Around the moving deck of a therapy machine lies a tread that people step on. A plywood board carries it, and these parts carry the board on the steel floor frame.

- The frame's top is 62 mm above the floor, the board's underside 103.6 mm.
- The narrowest frame member is a tube 30 mm wide with 4 mm corner radii.
- The board is 18 mm thick. M5 x 30 countersunk screws, flush with its top, hold it down at nine of the places; at the other two it only rests.
- A foot may put 1,000 N on a single place.
- The board must come off for repairs.
- Indoors, with mopped floors.
- Eleven to a machine, 1,650 a year.

The two heights leave 41.6 mm, so the part is a plain round post of that length, sawn from 16 mm bar in S235, tapped in a jig and welded to the frame.

The diameter comes from the narrowest tube. Between its corner radii it has 22 mm of flat, and a 16 mm post leaves 3 mm each side for the weld. The steel is barely loaded; the plywood matters more. A 1,000 N foot on about 173 mm² of bearing face, after the board's 6 mm hole, gives 5.8 MPa.

The M5 thread is blind and 15 mm deep. The screw reaches about 12 mm into it, so it clamps before it bottoms. The two places without a screw use the same post, which avoids a second part.

CAD program (FreeCAD, mm):

```python
"""Cover post. z = 0 is its foot, on the frame's top, 62 mm above the floor; the tapped end is up."""

import math
import FreeCAD as App
import Part
from FreeCAD import Vector

PITCH = {3: 0.5, 4: 0.7, 5: 0.8, 6: 1, 8: 1.25, 10: 1.5, 12: 1.75}


def tan(a): return math.tan(math.radians(a))


COVER_WALL = 3.4
COVER_Z = 125
STEP_T = 18
FRAME_Z = 62
POST_D = 16


def turned(*profile):
    """The solid that an outline of (radius, z) gives about Z."""
    points = [Vector(r, 0, z) for r, z in profile]
    face = Part.Face(Part.makePolygon(points + points[:1]))
    return face.revolve(Vector(0, 0, 0), Vector(0, 0, 1), 360)


def blind(z, d, deep):
    """The tapped hole that goes down from z on the axis."""
    r = d / 2
    core, end = (d - PITCH[d]) / 2, deep + 3 * PITCH[d]
    return turned((0, z), (r, z), (r, z - deep), (core, z - deep),
                  (core, z - end), (0, z - end - core * tan(31)))


def post(d, high, thread):
    return Part.makeCylinder(d / 2, high).cut(blind(high, thread, max(15, 2 * thread + 3)))


STEP_Z = COVER_Z - COVER_WALL - STEP_T
COVER_POST = post(POST_D, STEP_Z - FRAME_Z, 5)

result = COVER_POST
Part.show(result)
```
